The pulling cylinder that helps carry a robot arm needs a closure at its rod end. It guides and seals a chromed 28 mm rod against oil at 90 to 174 bar at -30 °C, and more when it is warmer. A bursting disc opens at 300 bar, and the closure must hold until then.

Measure from the cylinder head's end face. The head is 98 mm wide, with a bore 63 mm across and 14 mm deep for you, and six M8 threads, 16 mm deep, on an 81 mm circle. Behind that the space opens to 65 mm, and an oil passage enters between 15 and 23 mm deep; keep it open. If the cylinder is taken off its pins, the piston must stop 24 mm deep.

Outside, a rubber bellows is stretched over your rim, 97 mm across, and keeps most of the frost off the rod. Service is at -30 to +10 °C, with a stroke at every lift. We make 200 a year.

At 300 bar the oil pushes with 30 MPa x 2,500 mm² = 75 kN. Six M8 at 24 kN give 144 kN of preload, so the joint stays shut, and a 9 mm flange carries them.

I turn it from continuous-cast ductile iron, which is dense enough for pressure. Bore and pilot are cut in one chucking, so the rod runs true to the cylinder. The iron never touches the rod: the bore has 0.25 mm of gap a side, and two grooves hold plastic guide rings.

The pilot is 13.5 mm long with an O-ring, and ends just short of the oil passage. Beyond it a sleeve only 42 mm across reaches to 24 mm. It stops the piston, and oil flows round it to the passage.

The rod seal's groove lies within the flange, 7 mm wide for a 6 mm U-cup. A nose, 54 mm across, carries a last groove for a ring that wipes off what the bellows lets in.

CAD program (CadQuery, mm):

```python
"""Cylinder gland. z = 0 is the head's end face and +z points out of the head, so depths in the head are negative.
The head's own lengths, such as BARREL_TO and BLOCK_TO, count from the pin at the cylinder's rear end."""

import cadquery as cq

CLEAR = {3: 3.4, 4: 4.5, 5: 5.5, 6: 6.6, 8: 9, 10: 11, 12: 13.5, 16: 17.5, 24: 26}
SLIP = 0.02

GROOVE_DEEP = 2.3
GROOVE_WIDE = 4
BARREL_TO = 366
BORE_R = 31.5
BLOCK_TO = 390
GLAND_DEEP = 14
ROD_R = 14
GUIDE_BAND = (1.5, 4)
GUIDE_PLAY = 0.02
METAL_GAP = 0.25
GLAND_R, GLAND_FLANGE, GLAND_NOSE_R, GLAND_NOSE = 48.5, 9, 27, 26


def tube(inner, outer, low, high):
    """A ring about z."""
    return cq.Workplane("XY", origin=(0, 0, low)).circle(outer).circle(inner).extrude(high - low)


GLAND_STOP = BARREL_TO - BLOCK_TO  # its sleeve keeps the piston in the barrel while the cylinder is off its pins
GLAND = [(ROD_R + 0.6, GLAND_STOP), (ROD_R + 6.5, GLAND_STOP), (ROD_R + 7, GLAND_STOP + 0.5), (ROD_R + 7, -GLAND_DEEP + 0.5),
         (BORE_R - 0.8, -GLAND_DEEP + 0.5), (BORE_R - SLIP, -GLAND_DEEP + 2), (BORE_R - SLIP, 0),
         (GLAND_R, 0), (GLAND_R, GLAND_FLANGE - 1), (GLAND_R - 1, GLAND_FLANGE),
         (GLAND_NOSE_R, GLAND_FLANGE), (GLAND_NOSE_R, GLAND_NOSE - 1), (GLAND_NOSE_R - 1, GLAND_NOSE),
         (ROD_R + 0.6, GLAND_NOSE), (ROD_R + METAL_GAP, GLAND_NOSE - 1), (ROD_R + METAL_GAP, GLAND_STOP + 1)]
GLAND_GROOVES = [tube(BORE_R - GROOVE_DEEP, BORE_R + 1, -11, -11 + GROOVE_WIDE), tube(ROD_R - 1, ROD_R + 4, 1, 8), tube(ROD_R - 1, ROD_R + 2.5, 15, 15 + GROOVE_WIDE)]  # O-ring, rod seal, wiping ring
GLAND_GUIDES = [tube(ROD_R - 1, ROD_R + GUIDE_PLAY + GUIDE_BAND[0], z, z + GUIDE_BAND[1]) for z in (GLAND_STOP + 4, -GUIDE_BAND[1] - 3)]

gland = cq.Workplane("XZ").polyline(GLAND).close().revolve(360, (0, 0, 0), (0, 1, 0))
for groove in GLAND_GROOVES + GLAND_GUIDES:
    gland = gland.cut(groove)

result = (
    gland.copyWorkplane(cq.Workplane("XY", origin=(0, 0, GLAND_FLANGE)))
    .polarArray(40.5, 0, 360, 6)
    .hole(CLEAR[8])  # 75 kN at the disc's pressure, on 144 kN of preload
)
```
